Cooling water enters and leaves a flat stainless 304 jacket on a vacuum chamber's door. Each connection needs a socket on the jacket's outside.

- The jacket's skin is 4 mm thick there and has a 16 mm hole. Behind it runs a channel 6 mm deep, which must stay open.
- A brass hose elbow with an R1/4 thread, 10 mm long, screws in from the front.
- Water at 3 bar; now and then a tug on the hose.
- The joint to the jacket is permanent and watertight.
- It is in plain view on a polished door.
- 24 a year.

The socket is welded to the jacket, so it is 304 as well, which also keeps water from rusting it. Every feature is round about one axis, so it is turned from bar and polished.

A spigot of 15.9 mm centres it in the 16 mm hole. It is 4 mm long, just the skin's thickness, so it ends level with the channel's roof and blocks nothing. The body is 24 mm across. Its shoulder covers the hole's edge and gives the weld a clean corner, and 5 mm of wall remain round the thread.

The G1/4 thread is 12 mm deep, so the elbow's 10 mm thread never bottoms before it seals. A 9 mm bore leads on to the channel. The socket is 28 mm long outside the jacket.

CAD program (OpenSCAD, mm):

```openscad
// Water socket.

$fn = 96;

G_QUARTER = [13.16, 1.337];
JACKET_T = 10;
CHANNEL_DEEP = 6;
SOCKET_D = 24;
SOCKET_L = 28;
SOCKET_SPIGOT = 16;
SOCKET_BORE = 9;
TAPPED_L = 12;
eps = 0.01;

// Revolves an outline of (diameter, z) about z.
module turned(profile) {
    rotate_extrude()
        polygon([for (p = profile) [p[0] / 2, p[1]]]);
}

// A hole from the origin down the z axis, open at the top.
module drill(d, depth) {
    translate([0, 0, -depth])
        cylinder(d = d, h = depth + eps);
}

skin = CHANNEL_DEEP - JACKET_T;

difference() {
    turned([
        [SOCKET_BORE, skin],
        [SOCKET_SPIGOT - 0.1, skin],
        [SOCKET_SPIGOT - 0.1, 0],
        [SOCKET_D, 0],
        [SOCKET_D, SOCKET_L],
        [SOCKET_BORE, SOCKET_L]
    ]);
    translate([0, 0, SOCKET_L])
        drill(G_QUARTER[0], TAPPED_L);
}
```
